The segment nearest the palm in a robot finger. Datum: its base hinge; z along the finger, y toward its back.

- Hinge: a post 6.8 mm wide and 5.5 mm in radius, on a shoulder screw 2.5 x 12 mm with an M2 nut 4 mm across flats. The screw enters from the left or the right, depending on the finger.
- A core 6.8 mm wide, with its back at y 7.2, lies inside and carries the next joint at z 40. Two 2 x 12 mm pins at (y, z) = (-7.9, 6.2) and (4.6, 27) join it.
- A strut pulls on the first pin with up to 142 N at motor stall.
- The next segment's knuckle, radius 7.3 and width 15.2 mm, turns 89° about z 40.
- A 19 mm long rubber pad sits at y -5.5 from z 10.5, with two 2.4 x 1.4 mm studs 12.4 mm apart at z 20.
- Neighbouring fingers have their centre planes 19.7 mm apart at the closest.
- 400 a year.

The core already carries the next joint, so this segment can be a saddle over it: two cheeks and a roof, open toward the palm, with a 7.4 mm channel. I print it in PETG with its back up, so the layers run along the finger, and ream the holes.

A lug 14.2 mm wide reaches down to the strut's pin. The pin bears on 4.6 mm of cheek in all, so even if the core took nothing the pressure would be 142 / (2 x 4.6) = 15 MPa. Both pins stop on a floor, with a 1.2 mm punch hole behind for removal.

Both cheeks have the same hexagon pocket at the hinge. Either takes the nut or the screw's head, and one part serves all four fingers.

The body swells from 16 to 18.6 mm, which leaves about 1 mm to the nearest finger. A domed hollow at the far end clears the next knuckle by 0.3 mm.

CAD program (FreeCAD, mm):

```python
"""First segment."""

import math
import FreeCAD as App
import Part
from FreeCAD import Vector

PIVOT_D = 2.5
PIVOT_GRIP = 0.03
CHEEK_BORE = PIVOT_D - PIVOT_GRIP
PIVOT_SHOULDER = 12
NUT_ROOM = 4.1
PIN_D = 2
SHORT_PIN = 6
LONG_PIN = 12
PIN_FLOORS, KNOCK_OUT = {SHORT_PIN: 2.6, LONG_PIN: 5.8}, 1.2  # how far past the centre plane; the punch hole in the floor
FORK = 7.4
LEAD_IN = 0.3
FIRST_L, FIRST_W, FIRST_PALM = 40, 17.6, -5.5
FIRST_ROWS = [(3.5, 16, 7, 5), (11, 17.6, 9.6, 6.4), (23, 18.6, 10.8, 7.4), (33, 18.4, 10.2, 7), (42, 17.8, 8.9, 6)]  # z, width, back, corner
KNUCKLE = (7.3, 15.2, 4.3)
RUN_GAP = 0.3
CORE_R = 7.2
CORE_PIN = (4.6, 27)
FIRST_SIDE = [(12, FIRST_L + 1), (4, FIRST_L - 1, 3), (0.5, FIRST_L - 5, 3), (-1, FIRST_L - 8, 1), (FIRST_PALM, FIRST_L - 8.4), (FIRST_PALM, 0), (12, 0)]
FIRST_LUG, FIRST_LUG_W = [(0, 10), (-10.2, 10, 3), (-10.2, 3.8, 2.6), (-4.5, -3), (0, -3)], 14.2  # carries the drive pin
PAD_END = 10.5
FIRST_PAD_START = 10.5
STUD_D = 2.4
STUD_H = 1.4
STUD_PLAY = 0.5
WIDE_STUD_X = 6.2
DRIVE_PIN = (10, 52)


def polar(radius, angle):
    return -radius * math.sin(math.radians(angle)), radius * math.cos(math.radians(angle))


SIDE = App.Rotation(Vector(0, 1, 0), Vector(0, 0, 1), Vector(1, 0, 0), "ZXY")


def outline(points):
    """A wire through corners; a third number rounds the corner."""
    marks = []
    for a, b, c in zip(points[-1:] + points, points, points[1:] + points[:1]):
        p = Vector(b[0], b[1], 0)
        u = (Vector(a[0], a[1], 0) - p).normalize()
        v = (Vector(c[0], c[1], 0) - p).normalize()
        half, r = u.getAngle(v) / 2, b[2] if len(b) > 2 else 0
        if r:
            middle = (u + v).normalize()
            marks.append((p + u * (r / math.tan(half)), p + middle * (r / math.sin(half) - r), p + v * (r / math.tan(half))))
        else:
            marks.append((p,))
    edges = []
    for mark, following in zip(marks, marks[1:] + marks[:1]):
        if len(mark) == 3:
            edges.append(Part.Arc(*mark).toShape())
        edges.append(Part.LineSegment(mark[-1], following[0]).toShape())
    return Part.Wire(edges)


def slab(points, width):
    """A side outline (y, z), extruded evenly about the centre plane."""
    face = Part.Face(outline(points))
    face.Placement = App.Placement(Vector(-width / 2, 0, 0), SIDE)
    return face.extrude(Vector(width, 0, 0))


def rod(d, start, way, length):
    return Part.makeCylinder(d / 2, length, start, way)


def hole(d, mouth, way, depth, lead=LEAD_IN):
    """A hole with a lead-in at its mouth."""
    cone = Part.makeCone(d / 2 + lead, d / 2, lead, mouth, way)
    return cone.fuse(rod(d, mouth + way * lead, way, depth - lead))


def dome(size, z=0, grow=0):
    """A knuckle: a wheel about the hinge, with round shoulders."""
    radius, half, corner = size[0] + grow, size[1] / 2 + grow, size[2] + grow
    face = Part.Face(outline([(-half, 0), (half, 0), (half, radius, corner), (-half, radius, corner)]))
    return face.revolve(Vector(0, 0, 0), Vector(1, 0, 0), 360).translated(Vector(0, 0, z))


def arch(z, width, palm, back, corner):
    """A segment's section, round-shouldered on its back."""
    section = outline([(-width / 2, palm), (width / 2, palm), (width / 2, back, corner), (-width / 2, back, corner)])
    return section.translated(Vector(0, 0, z))


def studs(y, z, x, grow=0):
    return [rod(STUD_D + grow, Vector(side * x, y, z), Vector(0, 1, 0), STUD_H + grow) for side in (-1, 1)]


def nut_pocket(floor):
    corners = [Vector(floor, *polar(NUT_ROOM / math.sqrt(3), a)) for a in range(0, 360, 60)]
    return Part.Face(Part.makePolygon(corners + corners[:1])).extrude(Vector(math.copysign(6, floor), 0, 0))


def base_pivot_holes():
    """The hinge's screw enters from the left or the right, depending on the finger, so either cheek takes the head or the nut."""
    half = PIVOT_SHOULDER / 2
    return [cut for side in (-1, 1) for cut in (nut_pocket(side * half), hole(CHEEK_BORE, Vector(side * half, 0, 0), Vector(-side, 0, 0), half))]


def pin_hole(at, width, side=-1):
    """Lead-in, bore and floor for a long pin that enters a piece of that width from one side."""
    start, lead = width / 2 + 0.1, LEAD_IN + 0.1
    mouth, inward = Vector(side * start, *at), Vector(-side, 0, 0)
    return [
        hole(PIN_D, mouth, inward, start + PIN_FLOORS[LONG_PIN], lead),
        rod(PIN_D + 2 * lead, mouth, Vector(side, 0, 0), 2),
        rod(KNOCK_OUT, mouth, inward, width + 1),
    ]


FIRST_PAD_L = FIRST_L - FIRST_PAD_START - PAD_END

room = CORE_R + RUN_GAP
sections = [arch(z, width, FIRST_PALM - 1, back, corner) for z, width, back, corner in FIRST_ROWS]
part = Part.makeLoft(sections, True, False, False, 8)
part = part.common(slab(FIRST_SIDE, 2 * FIRST_W))
part = part.fuse(dome(KNUCKLE)).removeSplitter()
part = part.fuse(slab(FIRST_LUG, FIRST_LUG_W)).removeSplitter()
part = part.cut(dome(KNUCKLE, FIRST_L, RUN_GAP))
part = part.cut(slab([(-12, -9), (12, -9), (12, 8), (room, 8), (room, 45), (-12, 45)], FORK))  # channel for the core
part = part.cut([*base_pivot_holes(), *pin_hole(polar(*DRIVE_PIN), FIRST_LUG_W), *pin_hole(CORE_PIN, FIRST_W)])
part = part.cut(studs(FIRST_PALM, FIRST_PAD_START + FIRST_PAD_L / 2, WIDE_STUD_X, STUD_PLAY))

result = part.removeSplitter()
Part.show(result)
```
